- Two guides on each of two stages show the operator where to set down a cassette of wafer frames, and keep it there. 80 a year.
- Datum: the stage's front corner, x inward, y to the rear, z up from its top. The stage is 420 x 415.
- The second guide is the same piece, turned half round about the stage's middle.
- Cassette: stands in a field from x 14 to 406 and y 14 to 401. It weighs up to 10 kg, which the stage bears.
- Frames slide in from the front over the guides, the lowest at z 30.
- A jammed frame can push the cassette rearward with 100 N, shared by the two rear corners.
- Stage: 10 thick, with 5.5 mm holes at x 7, y 60 and 355, above M5 threads in the riser below.
- Clean room: the cassette must not be scratched or rub off metal.

A cassette is set down by hand many times a day, so what it slides along should be softer than metal. Acetal slides well and sheds no metal. At 80 a year I mill it from plate; a mould wouldn't pay.

- **C shape:** a bar 14 mm wide guides the cassette's side, and a toe at each end reaches in to 40 mm. One piece thus locates two corners. It is symmetrical, so it fits both sides of the stage.
- **Height, 24 mm:** frames pass over the front toes at 30 mm, which leaves 6 mm. The middle 167 mm of the bar is only 12 mm high.
- **Toes, 10 mm thick:** with 50 N at its tip, 26 mm out, a toe sees 1,300 / 400 = 3.3 MPa, little for acetal. The inner corners have a 4 mm radius.
- **Screws:** two M5 screws go through guide and stage into the riser. Their heads lie 10 mm below the top, out of the cassette's way.

The part in CadQuery (millimetres):

```python
"""Stage guide. The origin is the guide's own front corner, at x 0, y 4, z 0 from the stage's front corner."""

import cadquery as cq

CLEARANCE = {5: 5.5}
COUNTERBORE = {5: 10}

STAGE_L, STAGE_T = 415, 10
STAGE_GUIDE = (40, STAGE_L - 2 * 4, 24)
STAGE_GUIDE_SCREWS = [(7, 60 - 4), (7, STAGE_L - 60 - 4)]
SCREW_GRIP = 19  # through the stage and into the guide


def make_stage_guide():
    width, length, height = STAGE_GUIDE
    window = (
        cq.Workplane("XY")
        .box(width + 10 - 14, length - 2 * 10, height, centered=False)
        .edges("|Z")
        .fillet(4)
        .translate((14, 10, 0))
    )
    pocket = (
        cq.Workplane("XY")
        .box(width, length - 2 * 120, height - 12, centered=False)
        .translate((0, 120, 12))
    )
    return (
        cq.Workplane("XY")
        .box(width, length, height, centered=False)
        .cut(window)
        .cut(pocket)
        .copyWorkplane(cq.Workplane("XY", origin=(0, 0, height)))
        .pushPoints(STAGE_GUIDE_SCREWS)
        .cboreHole(CLEARANCE[5], COUNTERBORE[5], height - (SCREW_GRIP - STAGE_T))
    )


result = make_stage_guide()
```
